A cutting head hangs between two level beams and is pushed by hand along them, for cleaning and cutter changes. Each beam is a 40 mm square steel tube with 1,440 mm clear between its end fittings, and the head must travel 615 mm. Design the slider for one beam; both should be the same, 20 a year. Taking the head's turning axis as zero, two 40 mm wide head rails are welded to the slider's inner side at −140 and +140 mm. A locating plunger with an M16 body passes through the front side at −350 mm, in its own threaded pad. Two M10 hand levers lock the slider from below. It carries at most 515 N and mustn't bind in a dusty, damp shed.

A square tube round the beam guides and carries at once, with no rollers to clog. At 50 × 50 × 4 mm its bore is 42 mm, which gives 2 mm of play on the painted beam.

Length keeps it from binding. The travel leaves room for 825 mm; at 765 mm the play allows only 0.15° of skew. The tube runs from −605 to +160 mm, so it ends flush with the outer head rail and all the extra length lies on one side.

Two 12.5 mm holes in the underside, 60 and 459 mm from the long end, take M10 weld nuts for the levers, because the wall is too thin to tap. A 17 mm hole in the front clears the plunger's body. The second slider gets this hole too, so one drilling jig serves both. It is S235 tube, ordered with its inside weld seam scarfed, then sawn and drilled. Left as welded, the seam can stand 1 mm or more into the bore and take half the play or more.

The model, in FreeCAD:

```python
"""Cross sleeve: the slider, along z from its long end, so the head's turning axis is at z = 605. Its front is at -x and its underside at -y."""

import FreeCAD as App
import Part
from FreeCAD import Vector

RIGHT = Vector(1, 0, 0)
BACK = Vector(0, 1, 0)
WELD_NUT = {8: (14, 6.5, 10.5, 0.9), 10: (17, 8, 12.5, 1.15)}  # DIN 929: flats, height, the hole for its collar, and the collar's height
SLIDER, SLIDER_WALL, SLIDER_X, SLIDER_LEVERS = 50, 4, (-605, 160), (-545, -146)
INDEX_X = -350
INDEX_THREAD = 16


def rounded_bar(w, r, length):
    """A square bar along z with rounded corners."""
    bar = Part.makeBox(w, w, length, Vector(-w / 2, -w / 2, 0))
    corners = [e for e in bar.Edges if e.BoundBox.ZLength > length / 2]
    return bar.makeFillet(r, corners)


def box_tube(w, wall, length):
    """Cold-formed tube along z, EN 10219: the corners are twice the wall."""
    return rounded_bar(w, 2 * wall, length).cut(rounded_bar(w - 2 * wall, wall, length))


def drill(shape, bores):
    for at, along, d, depth in bores:
        # 1 mm past the wall on each side
        shape = shape.cut(Part.makeCylinder(d / 2, depth + 2, at - along, along))
    return shape


SLIDER_HOLES = [*[(Vector(0, -SLIDER / 2, x - SLIDER_X[0]), BACK, WELD_NUT[10][2], SLIDER_WALL) for x in SLIDER_LEVERS],
                (Vector(-SLIDER / 2, 0, INDEX_X - SLIDER_X[0]), RIGHT, INDEX_THREAD + 1, SLIDER_WALL)]

sleeve = box_tube(SLIDER, SLIDER_WALL, SLIDER_X[1] - SLIDER_X[0])
sleeve = drill(sleeve, SLIDER_HOLES)

result = sleeve
Part.show(result)
```
